A cam follower in a wooden automaton is made of two upright 3 mm plates, one behind the other, and needs a piece that ties them together and keeps the follower's sole on the cam's rim. At the bottom of the stroke the sole is 12.7 mm above the cam's axis, and both plates have a slot 3 mm wide and 5 mm high centred 22 mm above it; the cam's front face stands 2.4 mm ahead of the front plate, and the toy's front is 8.4 mm ahead. The follower rises 7.9 mm, beneath a fixed finger that ends 37 mm above the axis. It weighs about 2 g and falls by its own weight, so nothing may drag; 6,000 are needed a year, without glue or metal.

One flat piece can do both jobs if it stands edge-on to the cam. It is laser-cut from 3 mm plywood, to match the width of the slots.

A tab 6 mm deep passes through both plates. It is 5.1 mm high in slots of 5 mm, so it holds them without glue. A strip 2 mm wide lies against the front plate and stops the tab at its full depth.

From there the piece steps forward over the rim and ends in a lip 2 mm thick. The lip runs 0.8 mm in front of the cam and reaches 4 mm below the sole. The sole can't slide backwards off the rim, and the lip doesn't rub in normal running.

The top is 26 mm above the axis, or 33.9 mm at full lift, which leaves 3 mm under the finger. The lip's front is 5.2 mm ahead of the plate, well inside the toy's front.

CAD program (CadQuery, mm):

```python
"""Follower clip. Its tab ties the two plates; its lip keeps the sole on the cam's rim.

Drawn as it lies on the laser: x runs back from the front plate's front face, y up from the cam's axis.
"""

import cadquery as cq

T = 3
THIN = 2
GRIP = 0.1  # a tab is this much longer than its slot
FLOAT = 0.4
LEAD = 0.4  # lead-in on the tab
HEART = ((0, 17.2), (13, 19.6), (25, 20.6), (37, 19.6), (48, 17), (57, 14.5), (66, 12.8), (78, 12.7), (90, 12.7), (105, 12.7), (135, 12.7),
         (170, 13), (210, 13.3), (255, 13.7), (290, 14.1), (312, 14), (332, 13.8), (347, 15.1))
BASE_R = min(r for _, r in HEART)
CLIP_Z = 22
CLIP_H = 5
RIGHT = 270


def tabs(places, length, way, height=T):
    """Tabs with a lead-in, standing out from those points of an edge."""
    half = (length + GRIP) / 2
    tab = (
        cq.Workplane("XY")
        .polyline([(-half, 0), (half, 0), (half, height - LEAD), (half - LEAD, height), (LEAD - half, height), (-half, height - LEAD)])
        .close()
        .extrude(T)
        .rotate((0, 0, 0), (0, 0, 1), way)
        .val()
    )
    return cq.Workplane("XY").pushPoints(places).eachpoint(lambda loc: tab.moved(loc))


reach = THIN + 3 * FLOAT
clip = (
    cq.Workplane("XY")
    .polyline([(0, BASE_R + 1.5), (0, CLIP_Z + 4), (-2, CLIP_Z + 4), (-2, BASE_R + 5), (-reach - 2, BASE_R + 3.5), (-reach - 2, BASE_R - 4),
               (-reach, BASE_R - 4), (-reach, BASE_R + 1.5)])
    .close()
    .extrude(T)
    .union(tabs([(0, CLIP_Z)], CLIP_H, RIGHT, 2 * T))
)

result = clip
```
